Background: two tripods carry a walking robot in turn, and their long legs cross. This leg must reach the floor on the far side of the other tripod's leg without touching it.

Distances are along the leg from its first screws, heights from the floor.
- Mounting: flat vertical bracket face, M2 screws at 0 and 23.5 mm, at heights of 99.5 and 130.5 mm; the face ends at 28.5 mm.
- Foot about 212 mm out.
- Keep open for the other leg: everything below 130 mm high from 80 to 155 mm out, and below 80 mm high as far as 170 mm out.
- Highest point: 205 mm, as the leg also rises 22 mm at full lift and the robot may reach 230 mm.
- Load: 2.6 N upward and 0.5 N sideways at the foot.
- Yearly need: two.

The open zone lies straight between bracket and foot, so the leg goes over it. It climbs from the root, levels out with its underside at 166.5 mm and comes down outside the zone. At 80 mm high its inner edge is 175 mm out, 5 mm clear of the limit. The top is at 197 mm.

An arch like this is simple to cut from flat sheet: 2.38 mm acetal, by laser, with the four screw holes in the same pass. Large radii, 54 and 66 mm under the crown, keep the band even.

The band is about 30 mm high at the crown. The upward load tells most on the climb from the root, where 2.6 N at some 170 mm bends a 32 mm band: about 1 MPa. The sideways load stresses the leg more. At the outer bend 0.5 N at some 150 mm bends the band flatwise, 75 N mm on 30 × 2.38² / 6 = 28 mm³: nearly 3 MPa. It also twists the crown and the climb, with about 2 MPa of shear. Acetal yields at some 60 MPa. Strength is ample, then, and sideways stiffness is the weak side: bending and twist together let 0.5 N move the foot some 30 mm. The thin sheet lets the foot sway when the body swings quickly; it keeps the leg to about 42 g.

The part in CadQuery (millimetres):

```python
"""Arched leg, drawn lying flat: x runs along the leg from its first screws, y is the height over the floor, z the thickness."""

import cadquery as cq

MID_Z = 115  # middle plane of both tripods over the floor
YOKE_HALF = 24
LEG_T = 2.38
LEG_HOLE_D, LEG_HOLE_U, LEG_HOLE_Z = 2.4, 23.5, 15.5
LEG_HOLES = [(u, s * LEG_HOLE_Z) for u in (0, LEG_HOLE_U) for s in (1, -1)]
ROOT_U, ROOT_TOP, ROOT_BOTTOM = -5.5, MID_Z + YOKE_HALF, 91.5
ARCHED_LEG = [(ROOT_U, ROOT_BOTTOM, 1), (27, ROOT_BOTTOM, 1), (67, 166.5, 66), (148, 166.5, 54), (168.5, 110, 240), (192, 0, 20), (221.5, 0, 4),
              (216, 92, 310), (162, 196, 83), (53.5, 197.5, 86), (13, ROOT_TOP, 2), (ROOT_U, ROOT_TOP, 1)]


def rounded_plate(corners, thickness):
    """A plate through corners (x, y, radius)."""
    plate = cq.Workplane("XY").polyline([c[:2] for c in corners]).close().extrude(thickness)
    for x, y, radius in corners:
        if radius:
            plate = plate.edges(cq.selectors.NearestToPointSelector((x, y, thickness / 2))).fillet(radius)
    return plate


leg = (
    rounded_plate(ARCHED_LEG, LEG_T)
    .faces(">Z")
    .workplane(origin=(0, 0, LEG_T))
    .pushPoints([(u, MID_Z + z) for u, z in LEG_HOLES])
    .hole(LEG_HOLE_D)
)

result = leg
```
